Background: a piston rod moves two jaws at once through this piece, which carries a roller for each. Origin midway between the roller axes, x across, y toward the rod.

- Two rollers, 12 mm across and 18.4 long, at x = ±16, each on an 8 mm hardened pin 26 mm long.
- A jaw fork, 17.6 mm thick, reaches round each roller from outside.
- The 22 mm rod ends at y = 7 and is held by an M12 x 25 cap screw from the front, with a head 18 mm across and 12 high.
- It slides in a slot 28 mm wide. With the jaws open, a plate closes the slot 16.4 mm ahead of the origin.
- Load is up to 4.3 kN per roller. If one roller takes everything, it bears up to 8.5 kN, and the rod joint up to 132 N m.
- 300 a year.

Each roller should be held at both ends, so the bar is a yoke: two side plates, 4.5 mm thick, on a central core. The plates stand 18.6 mm apart, which leaves the rollers 0.2 mm of end play and lets the forks in. Over both it measures 27.6 mm in the 28 mm slot.

The core is 19.4 mm wide and clears each roller by 0.3 mm. The screw head bears 3.5 mm ahead of the origin, so its top stays 0.9 mm behind the front plate when the jaws are open.

The rod is centred in a seat 2 mm deep. The screw's hole is chamfered to 13.8 mm for the fillet under the head, since this joint needs its full preload against 132 N m.

Quenched and tempered 42CrMo4 holds that preload and the pressed pins. The bar is milled in three set-ups, with both pin holes reamed in the first so that they stay parallel, and then blackened.

The part in build123d (millimetres):

```python
"""Crossbar."""

import math
from build123d import *

DRILL_POINT = 140
MOUTH = 0.4
ROD_SCREW_HOLE = 12.5
ROD_SCREW_MOUTH = 0.65  # clears the fillet under the head of an ISO 4762 M12
BAR_T = 18
BAR_W = 27.6
BAR_GAP = 18.6
BAR_CORE = 19.4
ROLL_X = 16
ROLL_PIN_PRESS = 7.98
BAR_SEAT_D, BAR_SEAT_DEPTH = 22, 2
BAR_HEAD_FLOOR = 3.5
SIDES = (1, -1)
UP = (0, 1, 0)
DOWN = (0, -1, 0)
ROLLERS = [(s * ROLL_X, 0) for s in SIDES]


def tan(degrees):
    return math.tan(math.radians(degrees))


def at_z(points, z):
    return [(x, y, z) for x, y in points]


def facing(normal, points):
    """Places on a face whose outward normal is given."""
    return Locations(*[Plane(origin=p, z_dir=normal).location for p in points])


def hole(*steps, mouth=MOUTH, point=False):
    """A stepped hole down from z = 0: (diameter, depth) for each step, a chamfered mouth, and the drill's point if it is blind."""
    outline, top = [(0, 0), (steps[0][0] / 2 + mouth, 0)], mouth
    for d, depth in steps:
        outline += [(d / 2, -top), (d / 2, -depth)]
        top = depth
    outline.append((0, -top - point * steps[-1][0] / 2 / tan(DRILL_POINT / 2)))
    with BuildPart(mode=Mode.PRIVATE) as cutter:
        with BuildSketch(Plane.XZ):
            Polygon(*dict.fromkeys(outline), align=None)
        revolve(axis=Axis.Z)
    return cutter.part


with BuildPart() as bar:
    with BuildSketch():
        SlotCenterToCenter(2 * ROLL_X, BAR_T)
    extrude(amount=BAR_W / 2, both=True)
    chamfer(bar.edges().filter_by(Plane.XY), MOUTH)
    with BuildSketch():
        Rectangle(2 * (ROLL_X + BAR_T), 2 * BAR_T)
        with Locations((0, -BAR_HEAD_FLOOR)):
            Rectangle(BAR_CORE, BAR_T, align=(Align.CENTER, Align.MIN), mode=Mode.SUBTRACT)
    extrude(amount=BAR_GAP / 2, both=True, mode=Mode.SUBTRACT)
    for s in SIDES:
        with facing((0, 0, s), at_z(ROLLERS, s * BAR_W / 2)):
            add(hole((ROLL_PIN_PRESS, BAR_W)), mode=Mode.SUBTRACT)
    with facing(UP, [(0, BAR_T / 2, 0)]):
        add(hole((BAR_SEAT_D, BAR_SEAT_DEPTH), (ROD_SCREW_HOLE, BAR_T)), mode=Mode.SUBTRACT)
    with facing(DOWN, [(0, -BAR_HEAD_FLOOR, 0)]):
        add(hole((ROD_SCREW_HOLE, BAR_T), mouth=ROD_SCREW_MOUTH), mode=Mode.SUBTRACT)

result = bar.part
```
